The front skin of a tracked pool cleaner. Datum: pool floor, midway between the axles; y to the rear.

- Tracks begin at x ±158.5 and reach y -214. They must touch walls first.
- A brush of 75 mm diameter turns about y -173, z 36, out to x ±139.
- A sensor panel fills the front middle: half width 62 at z 83, narrowing to 43 at z 127.
- The handle deck meets the skin along a line, seen from the side, from (y -230, z 168) to (-72, 131), (-8, 157) and (48, 157).
- Chassis posts, 14 mm thick, end at (±104, -159, 181.5). Deck bosses come down over them to z 184, joined by 4.2 mm screws.
- Motor snouts of 27 mm leave the chassis's sides at y -114.4, z 82.2, through slots open upward to be closed.
- Behind the deck, from y 0 to 48, the rear shell's wings lie over the skin's upper edge. They are screwed to chassis posts, 14 mm thick, that end at (±135, 25, 160).
- Behind y 48 the chassis's own sides rise to the rear shell. Their front edge leans back 0.6°, from y 48.5 at z 121 to y 48.9 at z 160, between x ±153.5 and ±155.5.

Inside is up to 3 kPa of suction; seams may gape 0.5 mm at most. Pool water and sun. 20,000 a year.

Posts and deck bosses leave 2.5 mm between them, so I let the deck's screws hold this shell too. A cup with a 2.5 mm roof sits over each post, and a lug ties it to the skin. Tightening the deck clamps both cups, and the shell needs no screws of its own.

The cups hold only the front, though. Behind y -72 each side hangs on a neck about 10 mm high. On the last 56 x 40 mm, 3 kPa pulls inward with 6.7 N, or 134 N mm about the chassis's edge. With nothing behind the upper edge, that would twist 50 mm of neck by about 0.16 rad (G 800 MPa), and the edge would move in some 6 mm, where 0.5 is allowed. So each side gets two props. A rib inside the skin at y 25, 1.5 mm thick, stands 0.1 mm from the chassis post there and bears on it under suction. The other prop I ask of the deck's designer: a tab 12 mm wide and 2 mm thick that hangs 8 mm down, 0.1 mm behind the skin at y -14. The shell needs it too: without it, 97 mm of upper edge stay free between neck and rib.

The skin is ASA for the sun, 2.5 mm thick. Its front stays 4 mm behind the tracks, and its sides end at x ±156.8, 1.7 mm short of them. It overlaps the chassis from outside, with a 0.4 mm gap to hold the suction. The rear edges lean back 0.6° like the chassis's sides, 0.4 mm ahead of them; upright at y 48, they would leave 0.9 mm at z 160. The skin lies further in than those sides, so each rear edge carries a lip, 2.6 mm thick, out to x ±155.3, where it faces the chassis's edge.

One notch, up to z 83 and 141.5 mm to each side, clears the brush; a second follows the sensor panel. A tongue 2.8 mm thick drops into each side slot, with a hollow that fits round the snout and closes it.

Everything opens up or down, so the mould needs no slides. One spot takes a cut for it: above each lug the skin's inside would lean in by up to 0.2 mm and catch the upper half of the mould. It is cut back there to lean out by 1°, which leaves 2.2 mm of wall.

The model, in FreeCAD:

```python
"""Nose shell."""

import FreeCAD as App
import Part
from FreeCAD import Vector
import math

WALL = 2.5
DRAFT = 1.0
LEAST_DRAFT = 0.6
SEAM_GAP = 0.4  # between chassis and shells: the pump sucks on the whole body, so every wider gap would pass the filter by
FAR = 260  # beyond every face of the robot
BELT_R = 59.5  # inner face, on the wheels' tips
BELT_T = 3
CLEAT_H = 3
WHEEL_TEETH, RUN_TEETH = 40, 31  # round a wheel, and from axle to axle
BELT_PITCH = 2 * math.pi * (BELT_R + BELT_T / 2) / WHEEL_TEETH
AXLE_Y = RUN_TEETH * BELT_PITCH / 2
AXLE_Z = BELT_R + BELT_T + CLEAT_H
SIDE_X = 155.5  # the chassis's side face, from which the running gear is measured
MODULE = 2
RING_TEETH, PINION_TEETH = 50, 12
PINION_ORBIT = MODULE * (RING_TEETH - PINION_TEETH) / 2
MOTOR_ANGLE = 26
MOTOR_Y = -AXLE_Y + PINION_ORBIT * math.cos(math.radians(MOTOR_ANGLE))
MOTOR_Z = AXLE_Z + PINION_ORBIT * math.sin(math.radians(MOTOR_ANGLE))
SNOUT_SLOT = 27.2
TOWER_BORE, TOWER_WALL, TOWER_DRAFT = 9.5, 2.3, 1.5
FRONT_TOWER = (104, -159, 181.5)
REAR_TOWER = (135, 25, 160)  # props the shell's side against the pump's suction
CROWN_ROWS = [
    (55, [(204, -215), (204, -165), (204, -125), (204, -65), (204, 0), (204, 60), (204, 132), (192, 196), (152, 206), (101, 209), (50, 210.3), (0, 210.6)]),
    (85, [(202, -215), (202, -165), (202, -125), (201, -65), (200, 0), (200, 60), (200, 130), (187, 190), (148, 202.5), (99, 207.5), (49, 209.5), (0, 210)]),
    (110, [(200, -215), (200, -165), (200, -125), (198, -65), (196, 0), (196, 60), (195, 128), (180, 177), (142, 196), (96, 205.5), (48, 208.5), (0, 209.2)]),
    (135, [(198, -215), (198, -165), (198, -125), (194, -65), (190, 0), (190, 60), (189, 127), (170, 164), (134, 190), (93, 202.5), (46, 207), (0, 207.8)]),
    (146, [(195, -215), (196, -165), (195, -125), (189, -65), (184, 0), (184, 60), (183, 126), (164, 161), (129, 187), (91, 200), (45, 205.7), (0, 206.7)]),
    (151, [(191, -215), (193, -165), (191, -125), (181, -65), (176, 0), (176, 60), (174, 125), (156, 159), (126, 185), (89, 199), (44, 205), (0, 206)]),
    (155, [(187, -215), (190, -165), (186, -125), (174, -65), (166, 0), (164, 60), (162, 125), (149, 158), (123, 184), (88, 198), (44, 204), (0, 205)]),
    (163, [(179, -215), (183, -165), (178, -125), (165, -65), (157, 0), (154, 60), (151, 124), (141, 157), (118, 181), (86, 195), (43, 202), (0, 203)]),
    (174, [(163, -215), (169, -165), (166, -125), (153, -65), (146, 0), (144, 60), (141, 122), (133, 154), (113, 176), (83, 190), (42, 197), (0, 198)]),
    (187, [(145, -215), (153, -165), (152, -125), (143, -65), (137, 0), (135, 60), (132, 118), (124, 148), (106, 169), (78, 182), (40, 188), (0, 189)]),
    (201, [(124, -215), (135, -165), (137, -125), (132, -65), (126, 0), (125, 58), (121, 112), (113, 139), (97, 158), (72, 169), (38, 174), (0, 175)]),
    (216, [(100, -215), (113, -165), (119, -125), (118, -65), (115, 0), (113, 55), (108, 103), (101, 127), (87, 143), (65, 153), (34, 157), (0, 158)]),
    (234, [(70, -215), (86, -165), (97, -125), (101, -65), (100, 0), (97, 52), (91, 92), (84, 111), (72, 124), (55, 133), (29, 137), (0, 138)]),
]
NOSE_ROWS = [
    (56, [(196, 60), (196, -10), (196, -70), (196, -125), (195, -171), (186, -204), (157, -208.5), (108, -210), (56, -210.6), (0, -210.8)]),
    (78, [(192, 60), (192, -10), (192, -70), (192, -125), (190, -168), (180, -198), (153, -205.5), (107, -208.5), (56, -210), (0, -210.4)]),
    (96, [(182, 60), (182, -10), (182, -70), (182, -123), (180, -163), (170, -190), (146, -199), (105, -205.5), (56, -209), (0, -210)]),
    (110, [(169, 60), (169, -10), (169, -70), (169, -120), (167, -157), (156, -181), (136, -192), (102, -201.5), (56, -207.7), (0, -209.7)]),
    (122, [(158, 60), (158, -10), (158, -70), (157, -117), (154, -151), (145, -172), (129, -186), (100, -197.5), (55, -206.4), (0, -209.4)]),
    (135, [(154, 60), (154, -10), (152, -70), (148, -115), (145, -146), (138, -166), (124, -181), (97, -194), (55, -205), (0, -209.1)]),
    (150, [(153, 60), (153, -10), (150, -70), (146, -114), (142, -144), (135, -164), (121, -179), (96, -192), (54, -204), (0, -208.8)]),
    (172, [(152.5, 60), (152.5, -10), (149.5, -70), (145.5, -114), (141.5, -144), (134.5, -163.5), (120.5, -178.5), (96, -191.5), (54, -203.5), (0, -208.5)]),
]
SHELL_X = 156.8  # the shells end here, beside the tracks
REAR_SIDE_Y = 47.9  # front edge of the chassis's rear sides at the axles' height; it leans back by the least draft
REAR_LIP_X = 155.3
DECK_SEAM = [(-230, 168), (-72, 131, 15), (-8, 157, 10), (48, 157)]  # between nose shell and deck, seen from the side
LIP_Z, LIP_X = 83, 141.5
SENSOR_PANEL = [(0, 127), (43, 127, 9), (62, LIP_Z)]
LUG_Z = 150.5  # where the nose shell holds on to the front towers
CLEAR = {2.9: 3.3, 3.5: 3.9, 4.2: 4.6}


def lean(height, degrees=DRAFT):
    return abs(height) * math.tan(math.radians(degrees))


def outline(corners, height=0, inset=0):
    """A wire through corners (u, v) or (u, v, radius), drawn in by inset."""
    points = [Vector(c[0], c[1], height) for c in corners]
    turn = math.copysign(1, sum(a.x * b.y - a.y * b.x for a, b in zip(points, points[1:] + points[:1])))
    runs = []
    for k, corner in enumerate(corners):
        u, v = (points[k] - points[k - 1]).normalize(), (points[(k + 1) % len(points)] - points[k]).normalize()
        bend = math.atan2(u.cross(v).z, u.dot(v))
        if abs(bend) < 1e-6:
            continue
        p = points[k] + Vector(-u.y - v.y, u.x + v.x, 0) * (turn * inset / (1 + u.dot(v)))
        if len(corner) > 2:
            r = max(corner[2] - inset * math.copysign(1, bend * turn), 0.3)
            reach = r * math.tan(abs(bend) / 2)
            runs.append((p - u * reach, p + (v - u).normalize() * (r / math.cos(bend / 2) - r), p + v * reach))
        else:
            runs.append((p,))
    edges = []
    for run, after in zip(runs, runs[1:] + runs[:1]):
        if len(run) == 3:
            edges.append(Part.Arc(*run).toShape())
        if (run[-1] - after[0]).Length > 1e-5:
            edges.append(Part.LineSegment(run[-1], after[0]).toShape())
    return Part.Wire(edges)


def prism(corners, start, end, draft=0):
    """The outline from one height to another, narrowing by the draft on its way."""
    wire = outline(corners, start)
    if not draft:
        return Part.Face(wire).extrude(Vector(0, 0, end - start))
    return Part.makeLoft([wire, outline(corners, end, lean(end - start, draft))], True, True)


def peg(d, start, end, at=(0, 0), draft=0):
    """A round of diameter d at start, narrowing by the draft toward end."""
    base, axis = Vector(at[0], at[1], start), Vector(0, 0, math.copysign(1, end - start))
    if not draft:
        return Part.makeCylinder(d / 2, abs(end - start), base, axis)
    return Part.makeCone(d / 2, d / 2 - lean(end - start, draft), abs(end - start), base, axis)


def rect(width, length, at=(0, 0)):
    return [(at[0] + i * width / 2, at[1] + j * length / 2) for i, j in ((-1, -1), (1, -1), (1, 1), (-1, 1))]


def whole(half):
    """Corners of a symmetric outline from those of its +x half."""
    return [*half, *((-c[0], *c[1:]) for c in half[::-1] if c[0])]


def both(*shapes):
    return [*shapes, *(shape.mirror(Vector(0, 0, 0), Vector(1, 0, 0)) for shape in shapes)]


def evenly(rows, steps, count):
    """Rows at even steps, on curves that pass through the given ones and never overshoot them."""
    rates = [[(v - u) / h for u, v in zip(a, b)] for a, b, h in zip(rows, rows[1:], steps)]
    slopes = [rates[0], *([2 * p * q / (p + q) if p * q > 0 else 0 for p, q in zip(a, b)] for a, b in zip(rates, rates[1:])), rates[-1]]
    out = []
    for i in range(count):
        s, k = i * sum(steps) / (count - 1), 0
        while k < len(steps) - 1 and s > steps[k]:
            s, k = s - steps[k], k + 1
        t, h = s / steps[k], steps[k]
        out.append([(1 + 2 * t) * (1 - t) ** 2 * a + t * (1 - t) ** 2 * h * p + t * t * (3 - 2 * t) * b + t * t * (t - 1) * h * q
                    for a, b, p, q in zip(rows[k], rows[k + 1], slopes[k], slopes[k + 1])])
    return out


def run_of(points):
    spans = [math.dist(a, b) for a, b in zip(points, points[1:])]
    return [float(sum(spans[:k])) for k in range(len(points))]


def spline(points, knots):
    curve = Part.BSplineCurve()
    curve.interpolate(Points=points, Parameters=knots)
    return curve


def level(points, knots):
    return Part.Wire([spline(points, knots).toShape(), Part.LineSegment(points[-1], points[0]).toShape()])


def sculpted(rows, depth, levels):
    """A smooth body through level outlines, or the one that lies depth under its surface."""
    knots = run_of(whole(rows[len(rows) // 2][1]))
    fine = sorted(knots + [(a + b) / 2 for a, b in zip(knots, knots[1:])])
    curves = [spline([Vector(x, y, z) for x, y in whole(half)], knots) for z, half in rows]
    steps = [sum(math.dist((*p, z0), (*q, z1)) for p, q in zip(a[3:], b[3:])) ** 0.7 for (z0, a), (z1, b) in zip(rows, rows[1:])]
    flat = evenly([[v for k in fine for v in tuple(curve.value(k))] for curve in curves], steps, levels)
    net, wires = [[Vector(*row[i:i + 3]) for i in range(0, len(row), 3)] for row in flat], []
    for i, row in enumerate(net):
        points = []
        for j, p in enumerate(row):
            n = (row[min(j + 1, len(row) - 1)] - row[max(j - 1, 0)]).cross(net[min(i + 1, levels - 1)][j] - net[max(i - 1, 0)][j]).normalize()
            n = n * math.copysign(1, n.x * p.x + n.y * p.y)
            if i in (0, levels - 1):
                n = Vector(n.x, n.y, 0) * (1 / (1 - n.z ** 2))
            points.append(p - n * depth)
        wires.append(level(points, fine))
    return Part.makeLoft(wires, True, False, False, 8)


def crown(depth):
    """Shoulders, wings and rear face."""
    return sculpted(CROWN_ROWS, depth, 20)


def nose(depth):
    """The nose, which flares out to the front wheels."""
    return sculpted(NOSE_ROWS, depth, 12)


outside, middle, inside = nose(0), nose(WALL / 2), nose(WALL)


def across(corners):
    """A side view (y, z) carried through the robot's width."""
    side = App.Placement(Vector(0, 0, 0), App.Rotation(Vector(0, 1, 0), Vector(0, 0, 1), Vector(1, 0, 0)))
    return prism(corners, -FAR, FAR).transformed(side.toMatrix())


def under_deck():
    return across([*DECK_SEAM, (DECK_SEAM[-1][0], 0), (DECK_SEAM[0][0], 0)])


def under_wings():
    """The deck's seam, and behind the deck all up to the rear shell and back to the chassis's leaning sides."""
    end, top = REAR_SIDE_Y - SEAM_GAP, NOSE_ROWS[-1][0] - 2
    room = across([(0, AXLE_Z), (end, AXLE_Z), (end + lean(top - AXLE_Z, LEAST_DRAFT), top), (0, top)])
    return under_deck().fuse(crown(WALL + SEAM_GAP).common(room))


def through_nose(half):
    front = App.Placement(Vector(0, 0, 0), App.Rotation(Vector(1, 0, 0), 90))
    return prism(whole(half), 185, 230).transformed(front.toMatrix())


def nose_notches():
    """Room for the brush and for the sensor panel, open downward."""
    (x, z), (top_x, top_z, _) = SENSOR_PANEL[-1], SENSOR_PANEL[1]
    foot = (x + (x - top_x) / (top_z - z) * 3, z - 3)
    return [through_nose([(0, LIP_Z), (LIP_X, LIP_Z, 10), (LIP_X + 2, 0), (0, 0)]), through_nose([*SENSOR_PANEL[:-1], foot, (0, foot[1])])]


def nose_lug():
    x, y, _ = FRONT_TOWER
    return [(x - 13, y + 10.3, 10), (x - 13, y - 45), (x + 28, y - 45), (x + 13, y + 10.3, 10)]


def nose_cup(depth):
    """The cup that sits over a front tower, less depth."""
    x, y, top = FRONT_TOWER
    return peg(TOWER_BORE + 2 * TOWER_WALL + 0.3 + 2 * (1 - depth / WALL) * 2.2, top + WALL - depth, LUG_Z - depth, (x, y), -TOWER_DRAFT)


def lug_room():
    """The room over a lug, where the skin's inside leans out to let go of the mould's upper half."""
    low, high = LUG_Z + WALL, NOSE_ROWS[-1][0]
    floor = Part.Face(outline(nose_lug(), low - 1, -2)).common(inside).Faces[0]
    out = lean(high - low)
    return floor.extrude(Vector(0.5 * out, -0.87 * out, high - low)).common(prism(nose_lug(), low, high, -DRAFT))


def rear_lip():
    """Carries a side's rear edge out, to face the edge of the chassis's side."""
    front = REAR_SIDE_Y - SEAM_GAP - 2
    return prism(rect(10, 6, (REAR_LIP_X - 5, front + 3)), 120, NOSE_ROWS[-1][0] - 2, LEAST_DRAFT).cut(middle)


def post_rib():
    """A rib inside the skin that bears on a rear tower; it rises past the skin's edge, so that the mould opens."""
    x, y, top = REAR_TOWER
    low, high = top - 14, top + 6
    post = peg(TOWER_BORE + 2 * TOWER_WALL + 0.2 + 2 * lean(top - low, TOWER_DRAFT), low, high, (x, y), TOWER_DRAFT)
    return prism(rect(16, 1.5, (x + 11, y)), high, low, LEAST_DRAFT).common(middle).cut(post)


x, y, top = FRONT_TOWER
snout = Part.makeCylinder(SNOUT_SLOT / 2, FAR, Vector(0, MOTOR_Y, MOTOR_Z), Vector(1, 0, 0))
tongue = prism(rect(2.8, SNOUT_SLOT + 0.5, (SIDE_X - 1.6, MOTOR_Y)), 126, MOTOR_Z + 5, LEAST_DRAFT).cut(snout)

shell = outside.common(Part.makeBox(2 * SHELL_X, 2 * FAR, FAR - AXLE_Z, Vector(-SHELL_X, -FAR, AXLE_Z)))
shell = shell.cut(inside)
shell = shell.fuse(both(rear_lip(), post_rib()))
shell = shell.common(under_wings())
shell = shell.cut(nose_notches())
shell = shell.cut(both(lug_room()))
shell = shell.fuse(both(tongue.common(middle)))  # closes the slot over the motor unit's snout
lug = prism(nose_lug(), LUG_Z, LUG_Z + WALL).common(middle).fuse(nose_cup(0))
lug = lug.cut([nose_cup(WALL), peg(CLEAR[4.2], top, top + WALL, (x, y))])
shell = shell.fuse(both(lug))

result = shell.removeSplitter()
Part.show(result)
```
